Inside a 600 V current transformer, a glued case seam runs just above a steel yoke, and its inner mouth opens 5.5 mm to one side of the yoke's centreline. If the glue has a gap, the surface path from that mouth to the steel must still be at least 8 mm longer than the direct way. The yoke's top is flat and 12 mm wide, with 0.8 mm of air between it and the case. Coil flanges close the space at 41.5 mm either side of the middle, and the case walls stand 12.6 mm in front of and behind the centreline. There is no load. The yearly need is 20,000.

Only 0.8 mm of height is free, so a moulded cover would be hard to fill. A film 0.25 mm thick fits with room to spare. Polyester insulates well and comes with adhesive on it, so a steel-rule die cuts the part and a hand sticks it straight to the yoke.

Width does the work. At 21 mm the film reaches 10.5 mm from the centreline. A surface path from the seam's mouth runs 5 mm out to the edge and 4.5 mm back underneath to the steel, 9.5 mm in all. The film is symmetrical, so it can't be fitted the wrong way round.

It is 82 mm long, which leaves 0.5 mm to each coil flange. Left open, those two slots fall short of the 8 mm asked for: a path can drop straight through to the steel, so the film adds next to nothing and nearly all of the 8 mm is missing. So once the coils are on, and before the core goes into the case, epoxy fills each 0.5 mm slot across the film's full 21 mm, rounded corners included, bonded to film and flange and kept less than 0.8 mm high. It is a non-sag grade, because the last 4.5 mm at either end of a slot has no steel beneath it. The path then has to go round by the film's long edge, 9.5 mm as elsewhere. That makes two short beads a transformer, 40,000 a year, each looked over for gaps before the case hides it. The model is the film alone, since the epoxy is put on at assembly. The corners have a 1 mm radius.

The model, in build123d:

```python
"""Insulating sheet. Lies between the yoke and the case seam."""

from build123d import *

SHEET_L = 82  # epoxy fills the 0.5 mm slot left at each coil flange
SHEET_W = 21
SHEET_T = 0.25
CUT_R = 1
length = SHEET_L
width = SHEET_W
radius = CUT_R
thickness = SHEET_T

with BuildPart() as part:
    with BuildSketch():
        RectangleRounded(length, width, radius)
    extrude(amount=thickness)

result = part.part
```
